A skid on each end of the mulching head slides over the ground and takes the knocks from stumps. This part is its upright: it joins the sole to the head's end plate.

Datum: the rotor's axis, x forward, z up. The sole is 70 mm wide, and its upper face runs through (-278, -175), (-213, -209), (24, -199), (147, -170), (299, -96) and (312, -54), with 25 mm radii at the bends. The end plate has M12 threads at (52, -164) and (272, -62), and a 13.5 mm clear hole at (-305, -150). The M12 screw there goes on into the bracket of the head's support roller, behind the end plate; a second screw, at (-255, -150), holds that bracket from the inside. On the right end a belt guard of 133 mm radius surrounds the axis, and this part must pass under it.

A stump can stop the whole machine at one skid: 19 kN. Soles wear out, so a yard must be able to swap the skid with a spanner. 300 a year, for both ends.

The sole takes the wear, so the upright only has to be strong and easy to weld. It is laser cut from 10 mm S355.

Its lower edge follows the sole's upper face, bends included, so a fillet weld can run the whole length without gaps to fill. The upper edge dips in the middle and passes the belt guard with 4 mm to spare. In front it climbs to about z -5, well above the sole's end, and so covers the head's front corner.

Three 13.5 mm holes take the M12 screws, with at least 18 mm of plate round each. If the screws slip, the two in the end plate's own threads bear first, with 19,000 / 2 / (12 × 10) = 79 MPa, far below the steel's yield of 355 MPa. Three screws free the whole skid for a new one. The rear one also holds the support roller's bracket, which is then left on a single screw, so the head must be propped with its weight off the roller before that screw comes out.

A flat plate has no left or right, so the same blank fits both ends of the head.

The part in CadQuery (millimetres):

```python
"""Skid plate."""

import cadquery as cq

CLEAR = {3: 3.4, 4: 4.5, 6: 6.6, 8: 9, 10: 11, 12: 13.5, 16: 17.5, 20: 21}  # ISO 273 clearance holes
SOLE = [(-282, -182), (-215, -217), (25, -207), (150, -178), (306, -102), (320, -56)]
SOLE_T = 8
SOLE_BEND = 25
SKID_TOP = [(312, 6, 10), (234, -55, 100), (106, -126, 150), (-85, -148, 200), (-328, -114, 10), (-334, -176, 10)]
SKID_T = 10
SKID_SCREWS = [(52, -164), (272, -62)]
BRACKET_SCREWS = [(-305, -150), (-255, -150)]  # the second goes in from the inside


def shifted(points, by):
    """The line through the points, moved to its left."""
    spots = [cq.Vector(p[0], p[1]) for p in points]
    normals = [cq.Vector(a.y - b.y, b.x - a.x).normalized() for a, b in zip(spots, spots[1:])]
    moved = [p + (m + n) * (by / (1 + m.dot(n))) for p, m, n in zip(spots, [normals[0], *normals], [*normals, normals[-1]])]
    return [(p.x, p.y) for p in moved]


SOLE_TOP = shifted(SOLE, SOLE_T)

plate = (
    cq.Workplane("XZ")
    .workplane(offset=-SKID_T / 2)
    .polyline(SOLE_TOP + [(x, z) for x, z, _ in SKID_TOP])
    .close()
    .pushPoints(BRACKET_SCREWS[:1] + SKID_SCREWS)
    .circle(CLEAR[12] / 2)
    .extrude(SKID_T)
)

# Round the corners of the outline, each with its own radius
for x, z, radius in [(*p, SOLE_BEND) for p in SOLE_TOP[1:-1]] + SKID_TOP:
    plate = plate.edges("|Y").edges(cq.selectors.NearestToPointSelector((x, 0, z))).fillet(radius)

result = plate
```
